On top of a robot's neck post, this part holds the drive that nods the head. Taking the centre of the post's 19 mm top face as zero, the post has three M2.5 threads on a 13.5 mm circle, one of them straight ahead, and a 7.4 mm hole through which cables rise; the nodding axis runs sideways, 38 mm ahead and 37 mm up, and the drive's 56 mm body lies along it from 34 mm on the right side to 44 mm on the left. The drive seats against a face 34 mm to the right, with a 35 mm lip and four M3 threads on a 44 mm circle, and the head's turning frame starts at 42 mm; the head weighs about 0.6 kg, the drive peaks at 6 N m, and 100 are needed a year.

The drive can be held only at its right end, while the post stands behind and beside it, so the part is an upright ring plate on a flat arm that runs slantwise to the post. The ring is 7 mm thick, from 34 to 41 mm, which leaves 1 mm to the turning frame; the drive's screw heads sink into its outer face.

The drive's body hangs 37 - 28 = 9 mm above the post's top. A 6 mm arm passes under it with 3 mm to spare. The arm has a 7.4 mm hole over the post's, so the cables go straight through.

At 6 N m the two rear M2.5 screws take about 6,000 / (2 x 12.9) = 230 N each, or 70 MPa, when the bracket is tipped forward. Tipped back, it hangs on the front screw alone, which takes about 6,000 / (9.5 + 6.75) = 370 N, or 110 MPa; a steel screw bears that easily. 6061 is ample. It is milled from one block, from the ring's face, the corner and the arm's face, so the axis doesn't depend on a joint between two plates.

CAD program (OpenSCAD, mm):

```openscad
// Neck bracket. x runs to the rear, y to the right and z up; the origin is on the post's axis, 131 mm below its top face.

$fn = 96;
eps = 0.01;

NOD_X = -38;                // the nodding axis, from the origin
NOD_Z = 168;
WRIST_FACE = 42;

// ISO 4762 screws
CLEAR_M2_5 = 2.9;
CLEAR_M3 = 3.4;
SINK_M3 = 6.2;
HEAD_M3 = 3;                // height
SINK_EXTRA = 0.4;

RING_GAP = 1;
CUTTER_R = 7;
RING_RIM = 2;

// joint module
od = 56;
flange_d = 32;
flange_t = 8;
fixing_pcd = 44;
tube_d = 9;
tube_wall = 0.8;
ring_bore = flange_d + 3;
ring_t = flange_t - RING_GAP;
tube_bore = tube_d - 2 * tube_wall;
ring_r = od / 2 + RING_RIM;

POST_TOP = NOD_Z - 37;
POST_PCD = 13.5;
NECK_BASE_T = 6;
NECK_HALF = 14;

y1 = WRIST_FACE - RING_GAP;

function unit(v) = v / norm(v);

// The arc of radius r that rounds corner b between its neighbours a and c.
function corner(a, b, c, r) =
    let (
        u = unit(a - b),
        v = unit(c - b),
        h = acos(u * v) / 2,
        w = 180 - 2 * h,
        m = b + unit(u + v) * r / sin(h),
        p = b + u * r / tan(h) - m,
        q = b + v * r / tan(h) - m,
        n = ceil($fn * w / 360)
    )
    [for (k = [0 : n]) m + (p * sin(w * (1 - k / n)) + q * sin(w * k / n)) / sin(w)];

// A polygon of corners [x, y, radius].
module rounded(points) {
    n = len(points);
    xy = [for (p = points) [p[0], p[1]]];
    polygon([
        for (i = [0 : n - 1])
            let (r = points[i][2])
            each r > 0 ? corner(xy[(i + n - 1) % n], xy[i], xy[(i + 1) % n], r) : [xy[i]]
    ]);
}

// A round end of radius r with a neck that runs down by reach.
module keyhole(r, half, reach, blend = CUTTER_R) {
    x = half + blend;
    y = -sqrt(pow(r + blend, 2) - pow(x, 2));
    circle(r);
    translate([-half, -reach]) square([2 * half, reach]);
    difference() {
        polygon([[0, 0], [-x, y], [x, y]]);
        for (k = [-1, 1]) translate([k * x, y]) circle(blend);
    }
}

// The bore and the sunk screw holes of a plate that holds a module.
module cut_ring() {
    translate([0, 0, -eps]) cylinder(d = ring_bore, h = ring_t + 2 * eps);
    for (a = [45 : 90 : 315])
        rotate(a) translate([fixing_pcd / 2, 0, -eps]) {
            cylinder(d = CLEAR_M3, h = ring_t + 2 * eps);
            cylinder(d = SINK_M3, h = HEAD_M3 + SINK_EXTRA + eps);
        }
}

module base() {
    rounded([
        [NOD_X - NECK_HALF, y1, 0],
        [NOD_X - NECK_HALF, y1 - 14, 0],
        [-6, -12, 10],
        [12, -12, 10],
        [12, 6, 10],
        [NOD_X + NECK_HALF, y1 - 12, CUTTER_R],
        [NOD_X + NECK_HALF, y1, 0]
    ]);
}

module bracket() {
    difference() {
        union() {
            translate([NOD_X, y1, NOD_Z]) rotate([90, 0, 0])
                linear_extrude(ring_t) keyhole(ring_r, NECK_HALF, NOD_Z - POST_TOP);
            translate([0, 0, POST_TOP]) linear_extrude(NECK_BASE_T) base();
        }
        translate([NOD_X, y1, NOD_Z]) rotate([90, 0, 0]) cut_ring();
        translate([0, 0, POST_TOP - eps]) {
            cylinder(d = tube_bore, h = NECK_BASE_T + 2 * eps);
            for (a = [60 : 120 : 300])
                rotate(a) translate([POST_PCD / 2, 0, 0])
                    cylinder(d = CLEAR_M2_5, h = NECK_BASE_T + 2 * eps);
        }
    }
}

bracket();
```
